Needed: the cover of a small servo, which also mounts it. Sizes in mm; x, y from the case's centre, z from its base.

- Sits on a 23 x 12 case at z = 16.3, and on the corners of a 20.8 x 9.8 inner deck at z = 17.
- 1 mm tapping screws come up at x = ±9.9, y = ±4.4, with tips at z = 20.6.
- Airframe: 2 mm screws at x = ±14.1, mounting face at z = 16.3.
- Output gear at x = 5.6: wheel 9.1 across, z = 21.25 to 25.15; thrust ring to 25.25; journal 5.2 across, up to 27.9. It needs 0.15 of end play.
- The gear's lug is 45 degrees wide, at radius 3.65 to 4.5, topping out at z = 26.2. Stop it 92 degrees each way from +x, at 0.098 N m.
- Steel pin, 1.2, at x = −0.12, top at z = 27. Its gears are 9.3 across up to z = 20.9, then 3.75 across to 25.25.
- Another gear turns under the output gear, at x = 5.6: 9.3 across, z = 17.55 to 18.55.
- 39 N side load on the journal.
- 200,000 a year.

The cover follows the gears: a low roof at z = 23.4, then an 11.6 mm turret over the output gear and a 6.2 mm lobe over the pin. It is an ABS moulding with 1.05 mm walls, and all its inner features open downward, so the mould needs no slide.

The journal runs directly in a 5.26 mm sleeve, 1.8 mm long beyond its chamfer: 39 / (5.2 x 1.8) = 4 MPa, so a plain bearing will do. The sleeve's end at z = 25.4 gives the 0.15 mm of end play.

Two ribs beside the sleeve meet the lug. The contact is 0.8 x 0.85 mm and carries 24 N, or 35 MPa; that is high for ABS and needs a test. A socket holds the pin's top, and a small pip leaves 0.55 mm of plastic above it.

The screws cut their threads in 0.8 mm pilots in the corner bosses. The tabs are 2.4 mm thick, cored from below, with 2.4 mm holes slotted to the ends.

CAD program (CadQuery, mm):

```python
"""Top cover."""

from math import radians, tan
import cadquery as cq

LENGTH, WIDTH = 23, 12
WALL = 1.05
DRAFT = 0.5
CORNER_R, COVER_CORNER_R = 0.8, 0.6
INNER_R, ROOM_CORNER_R = 0.3, 0.5
SEAM_Z = 16.3
TAB_TOP, COVER_TOP, TURRET_TOP = 18.7, 23.4, 27.5
TAB_SPAN, TAB_HOLE_PITCH, TAB_HOLE_D, TAB_SLOT = 32.6, 28.2, 2.4, 1.4
TAB_POCKET, TAB_POCKET_DEPTH, TAB_POCKET_PITCH = (3.5, 2.6), 1.2, (26.8, 7.1)
SHOULDER_R, EDGE_R, TAB_BLEND = 1, 0.2, 0.2
TURRET_D, LOBE_D, LOBE_BLEND = 11.6, 6.2, 0.5
PIP_D, PIP_H = 2.3, 0.2
LEAD_IN, EASE = 0.3, 0.1  # chamfers that guide a piece in; small breaks and gaps
SCREW_PITCH_X, SCREW_PITCH_Y = 19.8, 8.8  # far enough in for a wall of 1.15 outside the pilots
SCREW_D = 1
SCREW_PILOT_D = 0.8
SCREW_PILOT_TOP = 21.2
BOSS_D = 2.64
DECK_Z = 15
DECK_TOP = 17
CENTRE_PLAY = 0.02
PINION_1, WHEEL_2 = (0.2, 12, 0.2, 1.1, 1.25), (0.2, 45, -0.2, 1, 1.35)
OUTPUT_WHEEL = (0.35, 24, -0.05, 1.05, 1.2)
OUTPUT_X = 5.6
PIN_X = OUTPUT_X - WHEEL_2[0] * (WHEEL_2[1] + PINION_1[1]) / 2 - CENTRE_PLAY
FACE_1, FACE_2, FACE_3, OUTPUT_FACE = 0.7, 1, 2, 3.9
WHEEL_GAP, END_PLAY = 0.35, 0.15  # between wheels that overlap; of each stack of gears
THRUST_H = 0.1  # ring on a gear's upper end
GEAR_1_Z = 16.5  # the gears' undersides
GEAR_2_Z = GEAR_1_Z + FACE_1 + WHEEL_GAP
GEAR_3_Z = GEAR_2_Z + FACE_2 + WHEEL_GAP
OUTPUT_Z = GEAR_3_Z + FACE_3 + WHEEL_GAP
STACK_TOP = OUTPUT_Z + OUTPUT_FACE + THRUST_H
GEAR_CEILING = STACK_TOP + END_PLAY
PIN_D = 1.2
PIN_L = 12
JOURNAL_D = 5.2
JOURNAL_PLAY = 0.06
BEARING_D = 7
TRAVEL = 92  # each way from neutral
LUG_ANGLE = 3 * 360 / OUTPUT_WHEEL[1]
STOP_W = 2


def level(z, x=0):
    return cq.Workplane("XY", origin=(x, 0, z))


def drawn_in(height):
    """How far a drafted wall leans in over that height."""
    return height * tan(radians(DRAFT))


def rounded(length, width, radius):
    """Rectangle with rounded corners."""
    return cq.Sketch().rect(length, width).vertices().fillet(radius)


def cones(points, z, bottom_r, top_r, height):
    """Upright cones that stand on level z at those points."""
    return cq.Workplane("XY").newObject(
        [cq.Solid.makeCone(bottom_r, top_r, height, cq.Vector(x, y, z)) for x, y in points]
    )


ceiling, turret_ceiling = COVER_TOP - WALL, TURRET_TOP - WALL
screws = [(x * SCREW_PITCH_X / 2, y * SCREW_PITCH_Y / 2) for x in (-1, 1) for y in (-1, 1)]

cover = (
    level(SEAM_Z)
    .placeSketch(rounded(LENGTH, WIDTH, COVER_CORNER_R))
    .extrude(COVER_TOP - SEAM_Z, taper=DRAFT)
)
# Round shoulder at the -x end
shoulder_x = drawn_in(COVER_TOP - SEAM_Z) - LENGTH / 2 - EDGE_R / 2
side = (
    cq.Workplane("XZ")
    .moveTo(shoulder_x, 0)
    .lineTo(shoulder_x, COVER_TOP - SHOULDER_R)
    .tangentArcPoint((SHOULDER_R, SHOULDER_R), relative=True)
    .lineTo(shoulder_x + 2 * LENGTH, COVER_TOP)
    .lineTo(shoulder_x + 2 * LENGTH, 0)
    .close()
    .extrude(WIDTH, both=True)
)
cover = cover.intersect(side)
cover = (
    cover.edges()
    .filter(
        lambda e: e.BoundingBox().zmin > COVER_TOP - SHOULDER_R
        and e.Length() < LENGTH
        and not (e.geomType() == "LINE" and abs(e.Center().y) < WALL and e.Center().x < 0)
    )
    .fillet(EDGE_R)
)

# Mounting tabs, with rounded upper edges and a blend at their roots
tab_holes = level(SEAM_Z).rarray(TAB_HOLE_PITCH, 1, 2, 1).circle(TAB_HOLE_D / 2).extrude(TAB_TOP - SEAM_Z)
tab_slots = (
    level(SEAM_Z)
    .rarray(TAB_SPAN, 1, 2, 1)
    .rect(TAB_SPAN - TAB_HOLE_PITCH, TAB_SLOT)
    .extrude(TAB_TOP - SEAM_Z)
)
tabs = (
    level(SEAM_Z)
    .placeSketch(rounded(TAB_SPAN, WIDTH, CORNER_R))
    .extrude(TAB_TOP - SEAM_Z, taper=DRAFT)
    .cut(tab_holes)
    .cut(tab_slots)
    .faces(">Z")
    .edges()
    .fillet(EDGE_R)
)
blend_span = LENGTH - 2 * drawn_in(TAB_TOP - SEAM_Z) + 2 * TAB_BLEND
blend_rounds = (
    cq.Workplane("XZ", origin=(0, 0, TAB_TOP + TAB_BLEND))
    .rarray(blend_span, 1, 2, 1)
    .circle(TAB_BLEND + drawn_in(TAB_BLEND))
    .extrude(WIDTH, both=True)
)
blend = (
    cq.Workplane("XZ", origin=(0, 0, TAB_TOP + TAB_BLEND / 2))
    .rect(blend_span, TAB_BLEND)
    .extrude(WIDTH / 2 - CORNER_R, both=True)
    .cut(blend_rounds)
)
pockets = (
    level(SEAM_Z)
    .placeSketch(
        cq.Sketch().rarray(*TAB_POCKET_PITCH, 2, 2).rect(*TAB_POCKET).reset().vertices().fillet(CORNER_R)
    )
    .extrude(TAB_POCKET_DEPTH, taper=2 * DRAFT)
)
cover = cover.union(tabs).union(blend).cut(pockets)

# Turret over the output gear, lobe and pip over the gear pin
turret_h = TURRET_TOP - ceiling
turret = cones([(OUTPUT_X, 0)], ceiling, TURRET_D / 2, TURRET_D / 2 - 2 * drawn_in(turret_h), turret_h).union(
    cones([(PIN_X, 0)], ceiling, LOBE_D / 2, LOBE_D / 2 - 2 * drawn_in(turret_h), turret_h)
)
turret = turret.edges().filter(lambda e: e.geomType() not in ("CIRCLE", "LINE")).fillet(LOBE_BLEND)
turret = turret.faces(">Z").edges().fillet(EDGE_R)
turret = (
    turret.union(cones([(PIN_X, 0)], TURRET_TOP, PIP_D / 2, PIP_D / 2 - PIP_H / 2, PIP_H))
    .faces(">Z")
    .edges()
    .fillet(EDGE_R)
)
cover = cover.union(turret)

# Gear room, less the four screw bosses
room = (
    level(SEAM_Z)
    .placeSketch(rounded(LENGTH - 2 * WALL, WIDTH - 2 * WALL, ROOM_CORNER_R))
    .extrude(ceiling - SEAM_Z, taper=DRAFT)
    .faces(">Z")
    .edges()
    .fillet(INNER_R)
    .cut(cones(screws, DECK_TOP, BOSS_D / 2, BOSS_D / 2 + drawn_in(ceiling - DECK_TOP), ceiling - DECK_TOP))
)
for x, d, top in ((OUTPUT_X, TURRET_D, turret_ceiling), (PIN_X, LOBE_D, GEAR_CEILING)):
    room = room.union(
        cones(
            [(x, 0)],
            ceiling - INNER_R,
            d / 2 - WALL + drawn_in(INNER_R),
            d / 2 - WALL - drawn_in(top - ceiling),
            top - ceiling + INNER_R,
        )
    )
room = room.faces(">Z").edges().fillet(INNER_R)
cover = cover.cut(room)

# Sleeve round the output shaft, and two stops for the output gear's lug
rib_from, rib_to = BEARING_D / 2 - WALL / 2, TURRET_D / 2 - WALL / 2
sleeve = level(GEAR_CEILING, OUTPUT_X).circle(BEARING_D / 2).extrude(turret_ceiling - GEAR_CEILING)
for end in (1, -1):
    sleeve = sleeve.union(
        level(GEAR_CEILING, OUTPUT_X)
        .transformed(rotate=(0, 0, end * (TRAVEL + LUG_ANGLE / 2)))
        .moveTo((rib_from + rib_to) / 2, end * STOP_W / 2)
        .rect(rib_to - rib_from, STOP_W)
        .extrude(turret_ceiling - GEAR_CEILING)
    )
cover = cover.union(sleeve)

# Upper plain bearing of the output shaft
bore = (JOURNAL_D + JOURNAL_PLAY) / 2
cover = cover.cut(level(GEAR_CEILING, OUTPUT_X).circle(bore).extrude(TURRET_TOP - GEAR_CEILING))
cover = cover.cut(cones([(OUTPUT_X, 0)], GEAR_CEILING, bore + EASE, bore, LEAD_IN))

# Socket that the gear pin fills without play
cover = cover.cut(
    level(GEAR_CEILING, PIN_X).circle(PIN_D / 2).extrude(DECK_Z + PIN_L + END_PLAY - GEAR_CEILING)
)
cover = cover.cut(cones([(PIN_X, 0)], GEAR_CEILING, PIN_D / 2 + EASE, PIN_D / 2, LEAD_IN))

# Pilot holes of the case screws
cover = cover.cut(
    level(DECK_TOP).pushPoints(screws).circle(SCREW_PILOT_D / 2).extrude(SCREW_PILOT_TOP - DECK_TOP)
)
cover = cover.cut(cones(screws, DECK_TOP, SCREW_D / 2, SCREW_PILOT_D / 2, LEAD_IN))

result = cover
```
